A vial rack slides into an autosampler over a T-shaped guide that steers it and holds it down. This part is the T's stem; a steel strip on top of it is the head.

Datum: x rearward from the instrument's front face, y from the rack's centre line, z up from the bay floor, in mm.
- Rack: acetal, resting on the floor. Its slot has a neck 18.3 wide between lips 1.7 thick, which must slide freely under the head. At home the neck runs from x 56 to 322, with wider openings before and behind it.
- Head strip: 30 wide, starting at x 44 with bevelled corners. It bends upward from x 324.5.
- Three M3 screws come up through the floor into the head at x 62, 180 and 305, y 0.
- The rack is pulled and pushed by hand with up to 20 N, often off centre, and must find the guide unseen.
- Vials may drip solvent; the floor is wiped with ethanol.
- 200 a year.

Two dimensions do the work here, thickness and width. At 2 mm thick the stem holds the head 0.3 mm above the rack's 1.7 mm lips, so they slide freely but cannot lift out. At 18 mm wide it leaves 0.15 mm a side in the 18.3 mm neck.

It runs 272 mm, from x 50 to 322, and is full width along the neck's 266 mm. Over that length the side play lets the rack at home turn by only 0.3/266, about 0.06°, even when the hand pulls off centre. It ends 2.5 mm before the head's bend begins, so the two lie flat on each other.

The front corners are cut off by 6 mm, which leaves a nose 6 mm wide that finds the neck when the rack is pushed in askew.

Galvanised sheet of 2 mm gives the thickness as bought, and the laser cuts outline and holes in one go with no bend. The three holes are 3.4 mm, so the screws pass through and clamp the stem between floor and head.

The part in CadQuery (millimetres):

```python
"""Guide spacer, where it sits in the instrument.

x is the brief's; the brief's y 0 (the rack's centre line) lies here at y -52.25, its z 0 (the bay floor) at z 150.
"""

import cadquery as cq

THICK = 2
M3_HOLE = 3.4
BAY_Z = 150  # the bay floor
COLUMNS = 8
VIAL_PITCH = 16.5
FIRST_Y = 5.5
RACK_FRONT = 30
RACK_L = 292
GUIDE_FROM = 44
SPACER_W = 18
RACK_Y = FIRST_Y - (COLUMNS - 1) * VIAL_PITCH / 2

GUIDE_SCREWS = [(x, RACK_Y) for x in (62, 180, 305)]

spacer = (
    cq.Workplane("XY", origin=(GUIDE_FROM + 6, RACK_Y, BAY_Z))
    .box(RACK_FRONT + RACK_L - (GUIDE_FROM + 6), SPACER_W, THICK, centered=(False, True, False))
    .edges("|Z and <X")
    .chamfer(6)
    .faces(">Z")
    .workplane(origin=(0, 0, 0))
    .pushPoints(GUIDE_SCREWS)
    .hole(M3_HOLE)
)

result = spacer
```
